- Joins two level carbon tubes at right angles in a drone's undercarriage.
- Datum: where their axes cross, at one height; x runs along the ending tube.
- Through tube: 22 mm, ground h9, undrilled. The fitting slides along it for adjustment. On one side the leg's clamp sits on the same tube, its face 19.9 mm from the datum.
- Ending tube: 22 mm outside and 19 mm inside, hollowed to fit round the first. Its upper and lower walls start at x = 5, and an upright 3.4 mm hole crosses it at x = 16.
- Load at a hard landing: 490 N pulling the ending tube out, and about 100 N along the through tube.
- The tubes must not be crushed by overtightened screws.
- Outdoors; 600 a year.

One set of screws should hold both tubes, yet not crush the weaker joint. The tee is milled from 6061-T6, and a single 1 mm slit runs through the branch and into the run.

The two bores differ on purpose. The run is bored 22 mm H7, so it grips the through tube first. The branch is 22.3 mm and grips later. The slit parts it on both sides, so closing it by 0.3 mm still leaves about 0.7 mm open, and the screws' torque must be limited to spare the tube.

Four M3 screws sit in 10 mm thick lugs beside the branch. The run is 38 mm long and 27 mm outside.

Friction isn't trusted alone against the pull. An M3 bolt passes through the tube's hole at x = 16, with 11 mm of tube, over three hole diameters, between its centre and the end. The grip on the through tube is still to be tested.

The part in build123d (millimetres):

```python
"""Brace tee. Slit through the branch and into the run: its four screws close it on both braces, and a bolt pins the cross brace."""

from build123d import *

CLEAR = {3: 3.4, 4: 4.5, 5: 5.5, 6: 6.6}  # clearance holes
BRACE_D = 22
BRANCH_D, FITTING_SLIT = 26, 1
TEE_D, TEE_RUN, TEE_BRANCH, TEE_BLEND, TEE_PIN_X = 27, 38, 46.5, 8, 16
TEE_LUG_X, TEE_LUG_Y, TEE_LUG_HALF, TEE_SCREWS_X, TEE_SCREW_Y = 26, 19, 5, (30.5, 41.5), 16
TEE_RUN_BORE, TEE_BRANCH_BORE = BRACE_D, 22.3  # the run is H7 on the h9 brace and closes first; the branch, where the screws sit, is wider and closes after it
TEE_GROOVES_X, TEE_GROOVE, TEE_GROOVE_DEPTH = (25.6, 36), 0.8, 0.4
LEAD_IN = 0.5


def both_ends(half):
    return half + [(x, -y, *rest) for x, y, *rest in half[::-1]]


def outline(corners):
    """A sketch through corners (x, y) or (x, y, radius)."""
    points = [tuple(c[:2]) for c in corners]
    clockwise = sum(a[0] * b[1] - b[0] * a[1] for a, b in zip(points, points[1:] + points[:1])) < 0
    with BuildSketch(mode=Mode.PRIVATE) as shape:
        Polygon(*(points[::-1] if clockwise else points), align=None)
        for x, y, *radius in corners:
            if radius and radius[0]:
                fillet(shape.vertices().sort_by_distance((x, y, 0))[0], radius[0])
    return shape.sketch


def seam(part, keep):
    """The curved edges of a part, other than circles, whose middle passes the test."""
    return [e for e in part.edges() if e.geom_type not in (GeomType.LINE, GeomType.CIRCLE) and keep(e @ 0.5)]


UP = (Align.CENTER, Align.CENTER, Align.MIN)
DOWN = (Align.CENTER, Align.CENTER, Align.MAX)


def tube_seat(mouth, seat, d):
    """A bore along x from its mouth, which has a lead-in, to x = seat. Here that lies within the run's bore, so no shoulder stops the tube."""
    inward = LEAD_IN if seat > mouth else -LEAD_IN
    with BuildPart(mode=Mode.PRIVATE) as bore:
        revolve(outline([(mouth, 0), (mouth, d / 2 + LEAD_IN), (mouth + inward, d / 2), (seat, d / 2), (seat, 0)]), Axis.X)
    return bore.part


def clamp_holes(lugs, half, d):
    """Clearance above the slit, thread below it."""
    with BuildPart(mode=Mode.PRIVATE) as holes:
        with Locations(*lugs):
            Cylinder(CLEAR[d] / 2, half, align=UP)
            Cylinder(d / 2, half, align=DOWN)
    return holes.part


TEE_SCREWS = both_ends([(x, TEE_SCREW_Y) for x in TEE_SCREWS_X])


def tee_form():
    with BuildPart(mode=Mode.PRIVATE) as part:
        with BuildSketch(Plane(origin=(0, -TEE_RUN, 0), x_dir=(-1, 0, 0), z_dir=(0, 1, 0))):
            Circle(TEE_D / 2)
        extrude(amount=2 * TEE_RUN)
        with BuildSketch(Plane.YZ):
            Circle(BRANCH_D / 2)
        extrude(amount=TEE_BRANCH)
        fillet(seam(part.part, lambda p: True), TEE_BLEND)
        Box(4 * TEE_BRANCH, TEE_RUN, 2 * TEE_D, mode=Mode.INTERSECT)
        extrude(outline(both_ends([(TEE_LUG_X, TEE_LUG_Y), (TEE_BRANCH, TEE_LUG_Y)])), TEE_LUG_HALF, both=True)
    return part.part


with BuildPart() as part:
    add(tee_form())
    with Locations(Plane.XZ):
        Hole(TEE_RUN_BORE / 2)
    add(tube_seat(TEE_BRANCH, 0, TEE_BRANCH_BORE), mode=Mode.SUBTRACT)
    for x in TEE_GROOVES_X:
        with BuildSketch(Plane.YZ.offset(x)):
            Circle(TEE_RUN)
            Circle(BRANCH_D / 2 - TEE_GROOVE_DEPTH, mode=Mode.SUBTRACT)
        extrude(amount=TEE_GROOVE / 2, both=True, mode=Mode.SUBTRACT)
    Box(2 * TEE_BRANCH, 2 * TEE_RUN, FITTING_SLIT, align=(Align.MIN, Align.CENTER, Align.CENTER), mode=Mode.SUBTRACT)
    add(clamp_holes(TEE_SCREWS, TEE_LUG_HALF, 3), mode=Mode.SUBTRACT)
    with Locations((TEE_PIN_X, 0)):
        Hole(CLEAR[3] / 2)

result = part.part
```
